Oil has to get from a valve pad to a port block on the outside of a grab's cylinder, without a hose that could burst. Both are welded to the barrel, but only after the pipe has been welded into them.

They face each other 91 mm apart. Each has a socket 12.1 mm in diameter and 8 mm deep, on a common line parallel to the cylinder and 62 mm from its axis. The barrel's radius is 52.5 mm. The passages behind the sockets are 7 mm.

Pressure is 250 bar, with peaks of 300. Flow reaches 58 l/min when the grab opens. The joint must stay tight for the life of the cylinder, with rubble knocking about it. We build 150 a year.

The two sockets are in line, so a straight piece of hydraulic tube is enough. It is 104 mm long: the 91 mm gap plus 6.5 mm in each socket. A pipe that filled both sockets would be 3 mm longer, but its ends would touch the bottoms, and the welds could then crack at the root as they shrink. At 104 mm, 1.5 mm stays free at each end with pad and block clamped 91 mm apart for welding. The outside is 12 mm, which slides into the sockets and stays 3.5 mm clear of the barrel.

The wall is the real choice. With 2 mm the bore is 8 mm, wider than the 7 mm passages at either end, so the pipe is not the narrowest place for the oil. The wall is thick for so small a pipe, so the hoop stress is highest at the bore: at 300 bar it is 30 × (6² + 4²) / (6² − 4²) = 78 MPa, about a third of S235's yield. The spare thickness helps against knocks and makes it harder to burn through when the pipe is welded into its sockets. Welding leaves no thread or seal that could leak.

The part in build123d (millimetres):

```python
"""Transfer pipe, drawn about its own axis; z = 0 is the end in the port block."""

from build123d import *

BASE_PORT_AT = 58
VALVE_AT = 206
MOUNT_L = 80
BLOCK_FRONT = 17
PIPE_D = 12
PIPE_WALL = 2
PIPE_SOCKET = 8
PIPE_GAP = 1.5  # free at the bottom of each socket, so that the welds can shrink
PIPE_INSET = BLOCK_FRONT + MOUNT_L / 2 - 2 * (PIPE_SOCKET - PIPE_GAP)
BASE_PIPE_L = VALVE_AT - BASE_PORT_AT - PIPE_INSET
UP = (Align.CENTER, Align.CENTER, Align.MIN)
length = BASE_PIPE_L

with BuildPart() as pipe:
    Cylinder(PIPE_D / 2, length, align=UP)
    Hole(PIPE_D / 2 - PIPE_WALL)

result = pipe.part
```
